- The part stiffens the flat belly of a drone's fuselage and props a 3 mm plastic tray that carries a 0.4 kg camera.
- Datum: centre line and a level just under the keel, mm.
- Fuselage here: half width 79.7, belly at z 5, back at z 134, skin 1 thick. A narrow shoulder inside the skin stops the part from behind.
- Tray: underside at z 27, held at its ends 175 apart. The camera's centre is 38 behind this part.
- One 6.5 mm battery lead runs along the belly at y 24, z 17. Its ring lug, 10 wide, is crimped on before it is threaded through.
- Load: a hard landing at 6 g, so up to 24 N from the camera.
- Dry, inside the fuselage. 40 a year.

The tray spans 175 mm and would sag under 0.4 kg x 6 g = 24 N, so this rib fills the space between belly and tray. It is a flat piece with a curved lower edge, which suits 3 mm plywood and a laser: no tool, and wood that can be glued to both neighbours.

The outline follows the inside of the skin with 0.15 mm for glue. Its straight top lies at z 27, directly under the tray. That makes it about 140 mm wide and 21 mm high, deep enough to stiffen the belly across its width.

A 12 mm hole at y 24, z 17 passes the 10 mm lug with the lead already made up. The same hole is cut on the other side, so the rib is symmetric and cannot be fitted the wrong way round.

The part in CadQuery (millimetres):

```python
"""Floor rib, drawn flat: x is the brief's y (to the left wing), y its height z from the same datum, and the thickness runs forward along z."""

import math
import cadquery as cq

LEFT, RIGHT = 1, -1
SIDES = (LEFT, RIGHT)
GLUE = 0.15
POD_ROWS = [  # x, half width, belly, back, fullness above, fullness below; before the ends are domed
    (-655, 18, 53, 76, 2.3, 2.6),
    (-560, 35, 42.5, 93, 2.4, 2.7),
    (-480, 49, 33.5, 105, 2.4, 2.8),
    (-400, 59, 25.5, 114, 2.5, 2.9),
    (-320, 66.5, 18.5, 121, 2.7, 3),
    (-200, 75, 10, 130, 3.1, 3),
    (-80, 80, 4.5, 134.5, 3.4, 3.1),
    (30, 80.5, 3, 134.5, 3.2, 2.9),
    (120, 75.5, 4, 131.5, 2.8, 2.5),
    (218, 68, 6, 129, 2, 2),
]
TAIL_X, NOSE_X = POD_ROWS[0][0], POD_ROWS[-1][0]
NOSE_DOME = 130
NOSE_FULLNESS = 2.7
TAIL_DOME = 40
POD_WALL = 1
THIN_PLY = 3
SILL_Z = 27  # underside of the tray, where the rib ends
FLOOR_RIB_X, FLOOR_RIB_HOLE = -92, (24, 17, 12)  # stiffens the belly and props the camera tray; y, z and diameter of a hole for a lead with its lug


def through(rows, at):
    """Smooth values between rows, at a value of their first column."""
    k = min(max(sum(row[0] <= at for row in rows) - 1, 0), len(rows) - 2)
    a, b, before, after = rows[k], rows[k + 1], rows[max(k - 1, 0)], rows[min(k + 2, len(rows) - 1)]
    step = b[0] - a[0]
    t = (at - a[0]) / step
    leave = [step * (q - p) / (b[0] - before[0]) for p, q in zip(before, b)]
    arrive = [step * (q - p) / (after[0] - a[0]) for p, q in zip(a, after)]
    return [(1 + 2 * t) * (1 - t) ** 2 * u + t * (1 - t) ** 2 * p + t * t * (3 - 2 * t) * v + t * t * (t - 1) * q for u, v, p, q in zip(a, b, leave, arrive)][1:]


def pod_row(x, wall=0):
    """Half width, belly, back and fullness at x, a wall inside the skin."""
    if wall:
        here, aft, fore = pod_row(x), pod_row(x - 0.1), pod_row(x + 0.1)
        return [here[i] + way * wall * math.hypot(1, (fore[i] - aft[i]) / 0.2) for i, way in enumerate((-1, 1, -1))] + here[3:]
    half, low, high, above, below = through(POD_ROWS, x)
    dome = math.sqrt((1 - max(1 - (NOSE_X - x) / NOSE_DOME, 0) ** NOSE_FULLNESS) * (1 - max(1 - (x - TAIL_X) / TAIL_DOME, 0) ** 2))
    mid, rise = (low + high) / 2, dome * (high - low) / 2
    return [half * dome, mid - rise, mid + rise, above, below]


def pod_outline(x, wall=0, count=32):
    """Points (y, z) round a section, from the keel."""
    half, low, high, above, below = pod_row(x, wall)
    points = []
    for k in range(count):
        across, up = math.sin(2 * math.pi * k / count), -math.cos(2 * math.pi * k / count)
        full = above if up > 0 else below
        reach = (abs(across) ** full + abs(up) ** full) ** (-1 / full)
        points.append((half * reach * across, (low + high + (high - low) * reach * up) / 2))
    return points


def bulkhead_outline(x, wall):
    """The section at x as a closed outline in the XY plane."""
    points = pod_outline(x, wall)
    points += points[:1]
    outline = cq.Workplane("XY").moveTo(*points[0])
    for k in range(0, len(points) - 2, 2):
        outline = outline.threePointArc(points[k + 1], points[k + 2])
    return outline.close()


x = FLOOR_RIB_X - THIN_PLY / 2
wall = POD_WALL + GLUE
y, z, d = FLOOR_RIB_HOLE

above_sill = cq.Workplane("XY").box(200, 120, THIN_PLY, centered=(True, False, False)).translate((0, SILL_Z, 0))

result = (
    bulkhead_outline(x, wall)
    .pushPoints([(side * y, z) for side in SIDES])
    .circle(d / 2)
    .extrude(THIN_PLY)
    .cut(above_sill)
)
```
